- Seat for one foot of an oil power pack on a tracked machine.
- The foot bolts down with two M10 bolts, 72 mm before and 72 mm behind the pad's centre; nuts go on from below.
- The pad rests on a 50 mm square hollow post of structural steel, centred under it and joined to it permanently.
- Load: 3.7 kN down per foot, which may come in at the two bolts; shocks on top.
- The same pad serves all four feet: 160 a year.
- Outdoors, wet, often hosed.

If the foot bears only at its bolts, each end of the pad is a short cantilever. It carries 1.85 kN, 47 mm outside the post's wall. The bending is greatest at the post and falls to nothing at the bolt, and the outline follows that: a diamond, widest in the middle.

I laser-cut it from 10 mm S355, which welds to the post. At the post's edge it is 116 mm wide, so the stress is 1,850 × 47 / (116 × 10² / 6) = 45 MPa. That leaves room for shocks several times the weight.

The tips are rounded to 17 mm almost concentric with the 11 mm bolt holes, leaving more than 11 mm of steel round each. The side corners are rounded to 50 mm. The finished pad measures about 179 × 129 mm and leaves a wide ledge round the post for the weld.

The model, in FreeCAD:

```python
"""Engine pad."""

import FreeCAD as App
import Part
from FreeCAD import Vector

PAD_T, PAD_BOLTS, PAD_DIAMOND, PAD_SIDE_R, PAD_TIP_R = 10, 144, (100, 78), 50, 17
CLEAR = {8: 9, 10: 11, 12: 13.5, 16: 17.5}  # clearance holes

x, y = PAD_DIAMOND
face = Part.Face(Part.makePolygon([
    Vector(x, 0, 0), Vector(0, y, 0), Vector(-x, 0, 0), Vector(0, -y, 0), Vector(x, 0, 0),
]))
pad = face.extrude(Vector(0, 0, PAD_T))
pad = pad.makeFillet(PAD_SIDE_R, [e for e in pad.Edges if abs(e.CenterOfMass.x) < 1])
pad = pad.makeFillet(PAD_TIP_R, [e for e in pad.Edges if abs(e.CenterOfMass.x) > x - 1])
for bolt_x in (-PAD_BOLTS / 2, PAD_BOLTS / 2):
    pad = pad.cut(Part.makeCylinder(CLEAR[10] / 2, PAD_T + 2, Vector(bolt_x, 0, -1)))

result = pad
Part.show(result)
```
